- Holds the jewel in which a meter coil's pivot turns, and sets the coil's end play to about 0.03 mm at each end.
- Datum: the jewel's open face, z = 0, positive away from the coil.
- Jewel: glass, 1.0 mm across, 0.6 mm thick. It must not come loose.
- The pivot is live, a 55 degree steel point that enters the jewel by 0.27 mm. It must not touch this part. The hub behind it ends at z -0.33.
- Frame bridge: tapped M2 x 0.4 from z 0.5 to 2.3.
- Bush, washer and lock nut stack up to z 4.8. The screw is held from outside while the nut is tightened.
- A wall stands at z 5.4.
- Load: up to 50 N along the axis if the meter's window is pushed in.
- 400,000 a year.

Turning the screw moves the jewel, so the M2 thread sets the end play directly. It is cold-headed brass, soft enough for a thin lip to be spun over the glass.

The jewel sits in a recess 1.02 mm across and 0.6 mm deep. The lip is 0.1 mm thick with a 0.8 mm opening, so it overlaps the jewel by 0.1 mm all round and stays about 0.16 mm from the pivot's cone.

The recess is in a plain nose, 1.5 mm across. Rolling a thread over a hollow would crush it, so the thread starts at 0.8 mm, on solid metal. That leaves 1.5 mm engaged in the bridge; 50 N shears it at roughly 10 MPa.

The screw ends at 5 mm, just proud of the nut and 0.4 mm short of the wall. A slot 0.4 mm wide and 0.5 mm deep takes the driver.

The part in CadQuery (millimetres):

```python
"""Bearing screw. Its lip is spun over the jewel, which also keeps the live pivot off the frame."""

import cadquery as cq

JEWEL_H = 0.6
BEARING_D = 2
BEARING_L = 5
BEARING_POINT = 0.1
DRIVE_W = 0.4
DRIVE_DEPTH = 0.5
NOSE_D, NOSE_L, JEWEL_SEAT, SETTING_BORE, SETTING_T = 1.5, 0.8, 1.02, 0.8, 0.1
lip_bore = SETTING_BORE
lip_h = SETTING_T

screw = (
    cq.Workplane("XY", origin=(0, 0, NOSE_L))
    .circle(BEARING_D / 2)
    .extrude(BEARING_L - NOSE_L)
    .edges("%CIRCLE")
    .chamfer(BEARING_POINT)
)
nose = cq.Workplane("XY", origin=(0, 0, -lip_h)).circle(NOSE_D / 2).extrude(NOSE_L + lip_h)
seat = cq.Workplane("XY").circle(JEWEL_SEAT / 2).extrude(JEWEL_H)
bore = cq.Workplane("XY").circle(lip_bore / 2).extrude(-lip_h)
slot = (
    cq.Workplane("XY", origin=(0, 0, BEARING_L))
    .rect(2 * BEARING_D, DRIVE_W)
    .extrude(-DRIVE_DEPTH)
)

result = screw.union(nose).cut(seat).cut(bore).cut(slot)
```
